Under a robot's foot, a thin aluminium cover closes the space where the supply wires enter, and it must keep out dust and water jets. This seal lies between the cover and a flat ledge in the cast base. The ledge starts at a Ø186 opening and ends at a Ø200 wall. When the cover is screwed home the gap between them is 2 mm. Six M4 button-head screws on a 208 mm circle, outside the seal, pull the cover up; it is only 2.28 mm thick and must not bow between them. The cover may be opened for service a few times in the robot's life. One per robot, 500 robots a year.

With six screws 104 mm apart and a thin cover, a firm rubber ring would bow the sheet and leak midway. Soft closed-cell foam seals at a low pressure and soaks up no water, so I cut the ring from foam sheet by laser, with no tool to pay for.

The sheet is 3 mm thick and gets squeezed to the 2 mm gap. Losing a third of its height lets it follow a slight bow in the cover and still spring back when the cover comes off.

The ring measures Ø188 inside and Ø199 outside, a 5.5 mm wide band. That leaves 0.5 mm to the outer wall, which centres it while the cover goes on, and 1 mm to the opening, so it does not hang over the edge. It lies wholly inside the screws, so their holes need no seals.

CAD program (CadQuery, mm):

```python
"""Base gasket."""

import cadquery as cq

LEDGE_BORE = 186
BASE_GASKET = 199
BASE_GASKET_T = 3

result = (
    cq.Workplane("XY")
    .circle(BASE_GASKET / 2)
    .circle((LEDGE_BORE + 2) / 2)
    .extrude(BASE_GASKET_T)
)
```
